Inside a robot's forearm, a gearbox drives the tool through a toothed belt. This part carries the gearbox and sets the belt's tension. Origin: the gearbox axis; x points to the driven pulley.

The gearbox stands on top, shaft down: pilot Ø40 x 3, four M5 threads on Ø52 at 45° to x. Four posts, 10 mm across flats with M5 threads, stand at x ±23, y ±47 and carry the part from below. Just 3 mm under the posts' tops runs the belt, 25 mm wide; the pulley comes within 1.5 mm.

Everything is lowered through an opening 74 x 112 mm, centred on the axis. From the posts' tops to the forearm's roof there are 12 mm. The axis must shift by 4 mm either way in x, and a fitter must be able to hook in a spring balance. The belt pulls with up to 1,000 N. Volume: 400 a year.

Only 3 mm separates plate and belt, so nothing may stand out below. The gearbox screws enter from underneath, with their heads sunk 5.5 mm.

A 10 mm plate leaves 4.5 mm under those heads and still lies below the forearm's roof. At 64 x 108 mm it passes the 74 x 112 opening with 5 and 2 mm to spare on each side.

Four slots over the posts let the plate move by 4 mm either way. Once set, friction alone holds it: with a coefficient of 0.15, 1,000 N needs 1,000 / (4 x 0.15) = 1.7 kN of clamping per screw, which an M5 gives easily. Two Ø6 holes on the cross axis take the spring balance's hook, so the pull is even on both sides.

The plate is milled from 6061 in two set-ups. The Ø40 bore centres the gearbox.

The model, in CadQuery:

```python
"""Gearbox plate."""

import cadquery as cq

CLEAR = {3: 3.4, 4: 4.5, 5: 5.5, 6: 6.6, 8: 9, 10: 11, 12: 14}
COUNTERBORE = {3: 6.5, 4: 8, 5: 9.5, 6: 11, 8: 14.5, 10: 17.5}
LEAD = 0.5  # lead-in chamfer of seats and spigots
GEARBOX_PILOT = 40
GEARBOX_SCREWS = 52
J4_PLATE, J4_PLATE_H, TENSION = (64, 108), 10, 8
J4_SLOTS = [(-23, -47), (-23, 47), (23, -47), (23, 47)]
HOOK_HOLES, HOOK_D = [(0, -47), (0, 47)], 6  # a spring balance pulls the plate here while the screws in its slots are tightened

plate = (
    cq.Workplane("XY")
    .box(*J4_PLATE, J4_PLATE_H, centered=(True, True, False))
    .edges("|Z")
    .fillet(5)
)

# Fitting bore with a lead-in at the mouth.
plate = (
    plate.faces(">Z")
    .workplane(origin=(0, 0, 0))
    .hole(GEARBOX_PILOT)
    .faces(">Z")
    .edges(cq.selectors.RadiusNthSelector(-1))
    .chamfer(LEAD)
)

plate = (
    plate.faces("<Z")
    .workplane(origin=(0, 0, 0))
    .polarArray(GEARBOX_SCREWS / 2, 45, 360, 4)
    .cboreHole(CLEAR[5], COUNTERBORE[5], 5.5)
)

result = (
    plate.faces(">Z")
    .workplane(origin=(0, 0, 0))
    .pushPoints(J4_SLOTS)
    .slot2D(CLEAR[5] + TENSION, CLEAR[5])
    .cutThruAll()
    .faces(">Z")
    .workplane(origin=(0, 0, 0))
    .pushPoints(HOOK_HOLES)
    .hole(HOOK_D)
)
```
